Design the back of a toy puppy's head. It closes against the face and holds the ears and the speaker. Datum: middle plane x = 0, y rearward, floor z = 0, in mm.

- Face shell: meets this part at y 2. Four 2.3 × 10 screws enter from behind at (±26, z 105), where the joint lies at y −6, and at (±7, z 165).
- Ears: each turns on a 4.4 pin along y, centred at (±18.5, 5, 165) and 17 long. The ear's root is 9.5 wide along the pin, and its top and underside run tangent to a hub 7 across. Its underside must swing from 3° to 23° above level and its top from 12° to 32°, with a stop at both ends, and a child may pull it with 90 N.
- Speaker: 27 across, rim 2 thick, facing rearward with its face at y 30.5, z 137; two 2.3 × 5 screws at x ±16.2 hold the rim under their 7.4 washer heads.
- Neck: a post 18 × 13 centred on y 2, rising from a seat at z 91, with tabs above 95.7.
- Indoor use, 200,000 a year, tools without side slides.

Everything this shell holds can be reached along y, so it is moulded in ABS and drawn rearward, with a 1.3 mm wall.

Each ear gets a slot through the skin, open at the joint; 8 of its 10 mm lie in this shell and the rest in the face. The slot's two faces are the ear's stops, so the 20° swing needs no extra part. Walls round the slot carry the stop load, and a socket behind it takes the rear end of the pin. The front end lies in the face, so closing the head traps the ear.

The neck's notch has 0.22 mm of play and is open at the joint, so the shell slides in under the tabs. The floor is 4.4 mm deep there, with thicker haunches beside it where the head bears on the shoulders.

The speaker drops into a 27.2 mm seat with two screw bosses, and sounds through 19 holes of 1.8 mm. Screw wells 5 mm across sink the heads. A lip 1.2 mm high locates the face and stops at neck, cheeks and crown.

The model, in CadQuery:

```python
"""Rear head shell."""

import math
import cadquery as cq

WALL, RIB = 1.3, 1.2
DRAFT, LEAD_IN = 0.6, 0.3
SHUT = 3
LEAN = math.tan(math.radians(1))  # draft of the sculpted skins
OVERRUN = math.radians(108)  # from a skin's crest to its untrimmed edge
LIP, LIP_HIGH, LIP_PLAY = 1, 1.2, 0.15
PILOT = 1.9
CLEAR = 2.6
WELL = 5
BOSS = 4.8
SCREW_SEAT = 2.5


def both(stroke):
    """A stroke of relief on the left side and its twin on the right."""
    return stroke, (stroke[0], *((-x, *rest) for x, *rest in stroke[1:]))


SEAT = 91
NECK_X = 9
NECK_Y = 6.5
NECK_ROOT = 0.35
HEAD_FLOOR = 4.4
HEAD_SEAM = 2
HEAD_LIP_GAPS = ((80, 103), (110, 126), (157, 190))  # the lip stops at neck, cheeks and crown
HEAD = ((89, 11, 13, 2.2, 7), (92, 22, 23.5, 2.4, 16), (98, 32, 34, 2.6, 23), (105, 37.3, 40.6, 2.7, 28), (112, 39, 42, 2.6, 31), (119, 39.5, 39.5, 2.4, 34), (125, 39, 33.5, 2.3, 36),
        (133, 38, 32.5, 2.3, 37), (143, 38, 31.5, 2.3, 37), (153, 36, 29.5, 2.2, 35), (163, 31, 24.5, 2.05, 30), (171, 23, 17, 2, 22), (175.5, 12, 9, 2.1, 11))
SKULL = tuple((z, 0, half, depth, 2.2) for z, half, _, _, depth in HEAD)
CHEEKS = both((12, (34, -24, 120, 12, 0), (38, -11, 119, 12, 1.2), (39.5, HEAD_SEAM, 118, 12, 3))) + both((7, (36, -18, 120, 7, 0), (38.5, -8, 118.5, 7, 1.7), (39.5, HEAD_SEAM, 117.5, 7, 3.6)))
CROWN = ((8, (-6, HEAD_SEAM, 175, 16, 1.7), (4, HEAD_SEAM, 176, 18, 1.7), (13, HEAD_SEAM, 174, 15, 1.5)),
         (4, (-2, HEAD_SEAM, 176, 6, 4.2), (6, HEAD_SEAM, 176, 9, 5), (12, HEAD_SEAM, 174, 9, 2.7), (17, HEAD_SEAM, 172, 6, 1)))
CROWN_INSIDE = ((8, (-6, HEAD_SEAM, 174, 14, 1.3), (4, HEAD_SEAM, 175, 16, 1.3), (10, HEAD_SEAM, 174, 12, 1.2)), (5, (0, HEAD_SEAM, 175, 5, 2.6), (6, HEAD_SEAM, 175, 7.5, 4), (11, HEAD_SEAM, 174, 6, 2.2)))
CHEEKS_INSIDE = both((11, (34, -24, 120, 11, 0), (38, -11, 119, 11, 1), (39.5, HEAD_SEAM, 118, 11, 2.7)))
HEAD_SCREWS = tuple((side * x, y, z) for x, y, z in ((26, -6, 105), (7, HEAD_SEAM, 165)) for side in (1, -1))  # x, joint, z
SPEAKER_D, SPEAKER_RIM, SPEAKER_Y, SPEAKER_Z, SPEAKER_SCREW_X = 27, 2, 30.5, 137, 16.2
EAR_X, EAR_Y, EAR_Z, EAR_HANG, EAR_SWING = 18.5, 5, 165, 32, 20
STALK_WIDE = 9.5
STALK_TOP = 70
STALK_UNDER = 61
EAR_HUB = 7
EAR_PIN = 4.4
EAR_SLOT = STALK_WIDE + 0.5
EAR_WALL, EAR_POCKET, EAR_BOSS_LONG = 1.8, 5.2, 26
SLOT_LOW, SLOT_HIGH = EAR_HANG - 90 + STALK_UNDER, EAR_HANG - 90 + STALK_TOP + EAR_SWING
SLOT_END = EAR_Y + EAR_SLOT / 2
RUN = 0.2


def polar(centre, length, angle):
    return centre[0] + length * math.cos(math.radians(angle)), centre[1] + length * math.sin(math.radians(angle))


BEHIND = cq.Plane((0, HEAD_SEAM, 0), (-1, 0, 0), (0, 1, 0))


def steered(rows, t):
    """The row at t (0 to 1) on the smooth curve that the rows steer. The first and the last row only lead in and out."""
    spans = len(rows) - 3
    k = min(int(t * spans), spans - 1)
    u = t * spans - k
    a, b, c, d = (1 - u) ** 3, 3 * u**3 - 6 * u * u + 4, -3 * u**3 + 3 * u * u + 3 * u + 1, u**3
    return [(a * p + b * q + c * r + d * s) / 6 for p, q, r, s in zip(*rows[k:k + 4])]


def spot(rows, t, angle):
    """The point (across, along, height) of a form, t along its rows and at an angle from its crest. Both ends close round, and all sides lean in by the draft."""
    tip = lambda row, k: (row[0], row[1], k * row[2], k * row[3], row[4])
    along, middle, half, height, n = steered((tip(rows[0], -1), tip(rows[0], 0), *rows, tip(rows[-1], 0), tip(rows[-1], -1)), t)
    full = (abs(math.sin(angle)) ** n + abs(math.cos(angle)) ** n) ** (-1 / n)
    across, up = half * full * math.sin(angle), height * full * math.cos(angle)
    centre, reach = (rows[-1][0] + rows[0][0]) / 2, (rows[-1][0] - rows[0][0]) / 2
    return middle + across * (1 - LEAN * up / max(r[2] for r in rows)), along - (along - centre) * LEAN * up / reach, up


def relief(strokes):
    """How far strokes raise a skin at a point. A stroke is the width of its soft edge, and its stations (x, y, z, half width, height)."""
    lead = lambda a, b: tuple(2 * p - q for p, q in zip(a, b))
    dabs = [(edge, marks, [steered((lead(*marks[:2]), *marks, lead(*marks[:-3:-1])), k / (12 * len(marks))) for k in range(12 * len(marks) + 1)]) for edge, *marks in strokes]

    def rise(point, normal):
        up, down = 0, 0
        for edge, marks, path in dabs:
            if any(math.dist(point, m[:3]) < m[3] + 5 for m in marks):
                for x, y, z, half, height in path:
                    dx, dy, dz = x - point[0], y - point[1], z - point[2]
                    aside = dx * dx + dy * dy + dz * dz - (dx * normal[0] + dy * normal[1] + dz * normal[2]) ** 2
                    if aside < half * half:
                        q = min((half - math.sqrt(abs(aside))) / edge, 1)
                        up, down = max(up, height * q * q * (3 - 2 * q)), min(down, height * q * q * (3 - 2 * q))
        return up + down

    return rise


def skin(rows, at, inset=0.0, strokes=(), fine=(48, 48)):
    """One smooth face lofted over a form, inset from it and with its relief. It runs on past the parting plane, at."""
    rise, grid, ribs = relief(strokes), [], []
    for i in range(fine[0]):
        grid.append([])
        for j in range(fine[1]):
            u, v = 2 * i / (fine[0] - 1) - 1, 2 * j / (fine[1] - 1) - 1
            out = math.hypot(u, v)
            side, crest = math.sin(out * OVERRUN) / out, math.cos(out * OVERRUN)
            point = spot(rows, 0.5 + math.asin(v * side) / math.pi, math.atan2(u * side, crest))
            grid[i].append(at.toWorldCoords(point).toTuple())
    for i, row in enumerate(grid):
        points = []
        for j, point in enumerate(row):
            a = [q - p for p, q in zip(grid[max(i - 1, 0)][j], grid[min(i + 1, fine[0] - 1)][j])]
            b = [q - p for p, q in zip(row[max(j - 1, 0)], row[min(j + 1, fine[1] - 1)])]
            normal = [a[k - 2] * b[k - 1] - a[k - 1] * b[k - 2] for k in range(3)]
            normal = [n / math.hypot(*normal) for n in normal]
            lift = rise(point, normal) - inset
            points.append(cq.Vector(*(p + n * lift for p, n in zip(point, normal))))
        ribs.append(cq.Wire.assembleEdges([cq.Edge.makeSpline(points, parameters=list(range(fine[1])))]))
    return cq.Solid.makeLoft(ribs).Faces()[0]


def under(face, stock):
    """The part of stock that lies under a skin."""
    return min(stock.split(face).Solids(), key=lambda s: s.Volume())


def dome(rows, inset=0.0, strokes=(), fine=(48, 48), past=0.0):
    """The solid between a form's skin and its parting plane, or a plane that lies past it."""
    return under(skin(rows, BEHIND, inset, strokes, fine), cq.Solid.makeBox(500, 100, 500, cq.Vector(-250, HEAD_SEAM - past, -250)))


def rim(rows, count=60):
    """Points round a form on its parting plane, anticlockwise."""
    return [spot(rows, k / count, math.pi / 2)[:2] for k in range(count)] + [spot(rows, 1 - k / count, -math.pi / 2)[:2] for k in range(count)]


def plug(points, at, *levels):
    """A solid through an anticlockwise outline at two levels, each (height over at, inset)."""
    wires = []
    for height, inset in levels:
        ways = [cq.Vector(a[1] - b[1], b[0] - a[0], 0).normalized() for a, b in zip(points[-1:] + points[:-1], points[1:] + points[:1])]
        moved = [at.toWorldCoords(cq.Vector(*p, height) + way * inset) for p, way in zip(points, ways)]
        wires.append(cq.Wire.assembleEdges([cq.Edge.makeSpline(moved, periodic=True, parameters=list(range(len(points) + 1)))]))
    return cq.Solid.makeLoft(wires, True)


def peg(d, tip, root, draft=DRAFT):
    """A round boss or core pin, d across at its tip, that grows by the draft toward its root."""
    tip = cq.Vector(*tip)
    way = cq.Vector(*root) - tip
    if not draft:
        return cq.Solid.makeCylinder(d / 2, way.Length, tip, way)
    return cq.Solid.makeCone(d / 2, d / 2 + way.Length * math.tan(math.radians(draft)), way.Length, tip, way)


def bore(d, a, b):
    return peg(d, a, b, 0)


def lead_in(d, mouth, end):
    """The chamfer at the mouth of a hole."""
    return cq.Solid.makeCone(d / 2 + LEAD_IN, d / 2 - LEAD_IN, 2 * LEAD_IN, cq.Vector(*mouth), cq.Vector(*end) - cq.Vector(*mouth))


def socket(d, mouth, end, draft=DRAFT):
    """A cored hole with a lead-in, d across at its end."""
    return cq.Workplane(obj=peg(d, end, mouth, draft)).union(lead_in(d + 2 * math.dist(mouth, end) * math.tan(math.radians(draft)), mouth, end))


def pilot(mouth, end):
    """The hole in which a tapping screw cuts its thread. It narrows by the draft."""
    return socket(PILOT - 2 * math.dist(mouth, end) * math.tan(math.radians(DRAFT)), mouth, end)


def block(x, y, z, draft=DRAFT):
    """A rib or pocket over three spans. It grows by the draft from the first y to the second."""
    wide, high = x[1] - x[0], z[1] - z[0]
    grow = abs(y[1] - y[0]) * math.tan(math.radians(draft))
    return (
        cq.Workplane("XZ", origin=(sum(x) / 2, y[0], sum(z) / 2))
        .rect(wide, high)
        .workplane(offset=y[0] - y[1])
        .rect(wide + 2 * grow, high + 2 * grow)
        .loft(ruled=True)
    )


def outline(points, y):
    """A closed outline through points (x, z) at one y."""
    return cq.Wire.makePolygon([cq.Vector(x, y, z) for x, z in points], close=True)


def drafted(wire, length, draft=DRAFT):
    """A solid that runs along y from an outline, with sharp corners, and grows by the draft."""
    grow = abs(length) * math.tan(math.radians(draft))
    end = wire.offset2D(grow, "intersection")[0].translate(cq.Vector(0, length, 0))
    return cq.Workplane(obj=cq.Solid.makeLoft([wire, end], True))


def about(middle, size):
    return middle - size / 2, middle + size / 2


def group(solids):
    """Several solids on one workplane."""
    return cq.Workplane().newObject(list(solids))


def under_head(inset):
    """What lies below the head's flat floor, which has draft."""
    low, high = [(HEAD_SEAM + far, SEAT + inset + far * math.tan(math.radians(DRAFT))) for far in (-10, 50)]
    return cq.Workplane("YZ").polyline([low, high, (high[0], 70), (low[0], 70)]).close().extrude(50, both=True)


def ear_slot(start, half):
    """The corners of the gap between an ear's two stops, from so far beyond its pin."""
    below, above = polar((EAR_X, EAR_Z), half, SLOT_LOW - 90), polar((EAR_X, EAR_Z), half, SLOT_HIGH + 90)
    return [polar(below, start, SLOT_LOW), polar(below, 15, SLOT_LOW), polar(above, 12, SLOT_HIGH), polar(above, start, SLOT_HIGH)]


def ear_slots():
    """The slots whose two faces stop each ear."""
    half = EAR_HUB / 2 + 0.01
    return (
        drafted(outline(ear_slot(0, half), SLOT_END), -EAR_SLOT)
        .union(peg(2 * half + 0.3, (EAR_X, SLOT_END, EAR_Z), (EAR_X, SLOT_END - EAR_SLOT, EAR_Z)))
        .mirror("YZ", union=True)
    )


def neck_notch():
    """The neck's notch."""
    notch = lambda play, z, lean: block(about(0, 2 * (NECK_X + play)), (HEAD_SEAM + NECK_Y + play, HEAD_SEAM - 2), z, lean)
    # The notch fits the post. A relief at its foot clears the post's root, and leans for the mould
    return notch(0.22, (SEAT + 0.2, SEAT + HEAD_FLOOR + 1.5), DRAFT).union(notch(NECK_ROOT + 0.1, (SEAT - 0.1, SEAT + NECK_ROOT + 0.1), SHUT))


def ear_bosses():
    """The walls round an ear's slot and the socket of its pin. The socket and a pocket beside it are cored out to the skin"""
    pin = (EAR_X, EAR_Z)
    wall = outline([pin, polar(pin, 11, SLOT_LOW), polar(pin, 6, SLOT_HIGH)], HEAD_SEAM).offset2D(EAR_HUB / 2 + EAR_WALL)[0]
    return (
        drafted(wall, EAR_BOSS_LONG, 1)
        .cut(drafted(outline(ear_slot(EAR_POCKET, EAR_HUB / 2 - 0.2), SLOT_END), EAR_BOSS_LONG, -1))
        .cut(socket(EAR_PIN + RUN - 2 * (EAR_BOSS_LONG - 3) * math.tan(math.radians(DRAFT)), (EAR_X, SLOT_END, EAR_Z), (EAR_X, SLOT_END + EAR_BOSS_LONG, EAR_Z)))
        .mirror("YZ", union=True)
    )


def floor_haunches():
    # They thicken the wall where the head bears on the shoulders
    foot = (15, SEAT + HEAD_FLOOR - 1.5)
    return drafted(outline([foot, (foot[0], SEAT - 3), (45, SEAT - 3), polar(foot, 33, 24)], HEAD_SEAM), 40).mirror("YZ", union=True)


def axis(y, x=0):
    return x, y, SPEAKER_Z


lip_gaps = group(block((-50, 50), (44, -2), span).val() for span in HEAD_LIP_GAPS)

# Seat of the speaker, with a chamfer at its root and webs to its two bosses
seat = (
    cq.Workplane(obj=peg(SPEAKER_D + 2.2, axis(SPEAKER_Y - 1.5), axis(45), 2))
    .union(peg(SPEAKER_D + 1.6, axis(SPEAKER_Y + 3.4), axis(SPEAKER_Y + 7), 45))
    .union(block(about(0, 2 * SPEAKER_SCREW_X), about(SPEAKER_Y + 5, 12), about(SPEAKER_Z, BOSS - 0.2)))
    .cut(peg(SPEAKER_D - 2.4, axis(46), axis(26), 2))
)

inside = plug(rim(SKULL), BEHIND, (-3, WALL + 0.1 + LIP_PLAY + LIP), (45, WALL + 0.1 + LIP_PLAY + LIP + 0.8))
room = (
    cq.Workplane(obj=dome(SKULL, WALL, CROWN_INSIDE + CHEEKS_INSIDE, (72, 72), past=2))
    .intersect(cq.Workplane(obj=inside).union(lip_gaps))
    .cut(under_head(HEAD_FLOOR))
    .cut(floor_haunches())
    .cut(ear_bosses())
    .cut(group(peg(WELL + 2 * RIB, (x, y, z), (x, 45, z)) for x, y, z in HEAD_SCREWS))
    .cut(seat)
    .cut(group(peg(BOSS, axis(SPEAKER_Y - SPEAKER_RIM, x), axis(45, x)) for x in (SPEAKER_SCREW_X, -SPEAKER_SCREW_X)))
)

lip = cq.Workplane(obj=plug(rim(SKULL), BEHIND, (-LIP_HIGH, WALL + 0.1 + LIP_PLAY), (0.5, WALL + 0.1 + LIP_PLAY))).cut(lip_gaps)

# Sound holes
sound_holes = (
    cq.Workplane("XZ", origin=axis(33))
    .circle(0.9)
    .polarArray(4.2, 0, 360, 6)
    .circle(0.9)
    .polarArray(8.4, 0, 360, 12)
    .circle(0.9)
    .extrude(-10)
)

shell = (
    cq.Workplane(obj=dome(SKULL, 0, CHEEKS + CROWN, (96, 96)))
    .union(lip)
    .cut(under_head(0))
    .cut(room)
    .union(group(peg(WELL + 2 * RIB, (x, y, z), (x, HEAD_SEAM, z)) for x, y, z in HEAD_SCREWS if y < HEAD_SEAM))
    .cut(group(peg(WELL, (x, y + SCREW_SEAT, z), (x, 45, z)) for x, y, z in HEAD_SCREWS))
    .cut(ear_slots())
    .cut(neck_notch())
    .cut(group(bore(CLEAR, (x, y, z), (x, y + 3, z)) for x, y, z in HEAD_SCREWS))
    .cut(bore(SPEAKER_D + 0.2, axis(SPEAKER_Y), axis(25)))
    .cut(pilot(axis(SPEAKER_Y - SPEAKER_RIM, SPEAKER_SCREW_X), axis(34.2, SPEAKER_SCREW_X)))
    .cut(pilot(axis(SPEAKER_Y - SPEAKER_RIM, -SPEAKER_SCREW_X), axis(34.2, -SPEAKER_SCREW_X)))
    .cut(sound_holes)
)

result = shell
```
